A spring-driven arm hangs on 4 mm pins, and this piece keeps one pin in its support while the arm swings 12.5° at each shot, 20 times a day for five years, without grease because food is close. Measured from the pin's axis, the support ends in the plane of that axis with a half-seat of 4.2 mm bore and has pilot holes for 2.2 mm screws 6 mm above and 6 mm below; the arm's shoulder stands 2.8 mm to one side of the seat's middle. The cocked arm presses the pin against this piece with about 5 N, each stop adds a short knock, and 60,000 are needed a year.

Dry running points to acetal, and 60,000 small pieces a year to injection moulding.

The cap is a strap 17 mm long, 5 wide and 2 thick, with a screw hole at each end. A half-round seat of 2.1 mm radius completes the support's bore and leaves the pin 0.2 mm of play. The strap thickens to a hump over the pin, so 1.6 mm of material remains there.

The 5 mm width leaves 0.3 mm to the arm's shoulder. Bearing pressure is 5 / (4 × 5) = 0.25 MPa, which is low for acetal. The knock at each stop is not known yet and has to be tested.

The piece is the same both ways up, so it cannot be fitted wrongly.

The model, in CadQuery:

```python
"""Pivot cap."""

import cadquery as cq

WALL = 2
PIVOT_D = 4
PIVOT_PLAY = 0.2
CAP_W, CAP_SCREW = 5, 6
BIG, SMALL = 2.9, 2.2  # screws for plastics
CLEAR = {BIG: 3.2, SMALL: 2.5}


def make_pivot_cap():
    seat = (PIVOT_D + PIVOT_PLAY) / 2
    plate = (
        cq.Workplane("XY")
        .slot2D(2 * CAP_SCREW + CAP_W, CAP_W, angle=90)
        .extrude(WALL)
        .faces(">Z")
        .workplane(origin=(0, 0, WALL))
        .pushPoints([(0, -CAP_SCREW), (0, CAP_SCREW)])
        .hole(CLEAR[SMALL] - 0.1)
    )
    block = (
        cq.Workplane("XY", origin=(0, 0, WALL))
        .rect(CAP_W, 2 * CAP_SCREW)
        .extrude(2 * seat - WALL, taper=1)
    )
    arch = (
        cq.Workplane("YZ")
        .circle(seat + 1.6)
        .extrude((CAP_W + 1) / 2, both=True)
        .intersect(block)
    )
    pivot = cq.Workplane("YZ").circle(seat).extrude(CAP_W, both=True)
    return plate.union(arch).cut(pivot)


result = make_pivot_cap()
```
